Design the intermediate gear just before the output of a small robot gearbox. It turns freely on a fixed, hardened 2 mm pin, between a steel gear's end at z = 0 and an aluminium plate at z = 6.95.

It is driven by an 11-tooth pinion (module 0.4, 20°, shift +0.3) whose teeth span z = -0.15 to 2.6, and must turn at half its speed. It drives a 22-tooth gear (module 0.4, shift -0.3) spanning z = 3.05 to 6.75, again at two to one. Both axes are 6.6 mm from the pin. Beside the driving pinion, on the same axis, a wheel 10 mm across ends at z = -0.15.

Torque is 0.15 N m in normal running and 0.465 N m in a stall, at about 300 rpm in grease. Make it for 9,000 gearboxes a year, one in each.

Two ratios of two to one at 6.6 mm centres give a 22-tooth wheel and an 11-tooth pinion in module 0.4. They are one piece, so no joint has to carry the stall.

The pinion runs straight into the wheel's face, where a hob would have no run-out. The piece is therefore metal injection moulded, then reamed and case-hardened. The stall puts 0.465 N m / 2.2 mm = 211 N on the pinion's teeth, which calls for hard flanks over a tough core.

The wheel is 2.3 mm wide, inside the driving pinion's span. The pinion's free teeth are 4.25 mm long and cover the driven gear, but for a 0.15 mm chamfer at their tips. Plain noses 2.9 mm across and 0.15 mm high take the thrust at both ends. The lower one keeps this wheel's teeth 0.3 mm off the neighbouring 10 mm wheel.

The bore is 2.07 mm, which leaves room to close in the quench. Overall length is 6.85 mm, 0.1 mm less than the room.

CAD program (CadQuery, mm):

```python
"""Last cluster."""

import math
import cadquery as cq

BOX_L = 22.5
REAR_T, FRONT_T = 4.9, 5.4
FRONT_Z = BOX_L - FRONT_T


class Gear:
    def __init__(self, module, teeth, shift, addendum):
        self.module, self.teeth, self.shift, self.addendum = module, teeth, shift, addendum


# the pinions' tips are cut back to a land of 0.47 module, which keeps a tough core under the case
COARSE_PINION, COARSE_WHEEL = Gear(0.4, 11, 0.3, 0.9), Gear(0.4, 22, -0.3, 1)
PRESSURE_ANGLE, BACKLASH = 20, 0.03
FINE_W = 1.4
COARSE_W = 2.3
WHEEL_WS = [FINE_W, FINE_W, FINE_W, COARSE_W]
WHEEL_GAP, END_PLAY = 0.35, 0.05  # from wheel to wheel: more than a pin's whole float of three end plays
NOSE_D, NOSE_L = 2.9, 0.15  # a cluster's thrust face, which lies inside the reach of the next wheel's teeth
CLUSTER_BORE, GEAR_MOUTH = 2.07, 0.15  # the bore is reamed before hardening, with room to close in the quench


def polar(r, angle):
    return (r * math.cos(math.radians(angle)), r * math.sin(math.radians(angle)))


def tip_d(gear):
    return gear.module * (gear.teeth + 2 * gear.addendum + 2 * gear.shift)


def root_d(gear):
    return gear.module * (gear.teeth - 2.5 + 2 * gear.shift)


def base_r(gear):
    return gear.module * gear.teeth / 2 * math.cos(math.radians(PRESSURE_ANGLE))


def half_tooth(gear, r):
    """Half the angle that a tooth takes at radius r; below the base circle its flanks are radial."""
    m, z, x = gear.module, gear.teeth, gear.shift
    alpha = math.radians(PRESSURE_ANGLE)
    involute = lambda a: math.tan(a) - a
    thick = m * (math.pi / 2 + 2 * x * math.tan(alpha)) - BACKLASH
    return math.degrees(thick / (m * z) + involute(alpha) - involute(math.acos(min(base_r(gear) / r, 1))))


def gear_profile(gear):
    """Involute teeth with fully rounded roots, the first on +x."""
    z, tip, root = gear.teeth, tip_d(gear) / 2, root_d(gear) / 2
    half = lambda r: half_tooth(gear, r)
    gap = math.radians(180 / z - half(root))
    foot = root * math.cos(gap) / (1 - math.sin(gap))
    start = max(base_r(gear), foot)
    radii = [start + (tip - start) * (k / 5) ** 1.5 for k in range(6)]
    profile = cq.Workplane("XY", origin=(0, 0, NOSE_L)).moveTo(*polar(start, -half(start)))
    for a in (360 * k / z for k in range(z)):
        profile = (
            profile
            .spline([polar(r, a - half(r)) for r in radii[1:]], includeCurrent=True)
            .threePointArc(polar(tip, a), polar(tip, a + half(tip)))
            .spline([polar(r, a + half(r)) for r in radii[-2::-1]], includeCurrent=True)
            .threePointArc(polar(root, a + 180 / z), polar(start, a + 360 / z - half(start)))
        )
    return profile.close()


k = 3

cluster_z = REAR_T + END_PLAY + sum(WHEEL_WS[:k]) + k * WHEEL_GAP
length = FRONT_Z - END_PLAY - cluster_z
end, tip = length - NOSE_L, tip_d(COARSE_PINION) / 2  # the last one bears on the front plate with a second nose

# the pinion's tips are chamfered to slide into mesh
lead = (
    cq.Workplane("XZ")
    .polyline([(tip - GEAR_MOUTH, end), (tip + GEAR_MOUTH, end), (tip + GEAR_MOUTH, end - 2 * GEAR_MOUTH)])
    .close()
    .revolve(360, (0, 0), (0, 1))
)
pinion = gear_profile(COARSE_PINION).extrude(end - NOSE_L).cut(lead)
wheel = gear_profile(COARSE_WHEEL).extrude(WHEEL_WS[k])

result = (
    cq.Workplane("XY")
    .circle(NOSE_D / 2)
    .extrude(length)
    .union(pinion)
    .union(wheel)
    .faces(">Z")
    .workplane(origin=(0, 0, 0))
    .hole(CLUSTER_BORE)
    .faces("<Z or >Z")
    .edges(cq.selectors.RadiusNthSelector(0))
    .chamfer(GEAR_MOUTH)
)
```
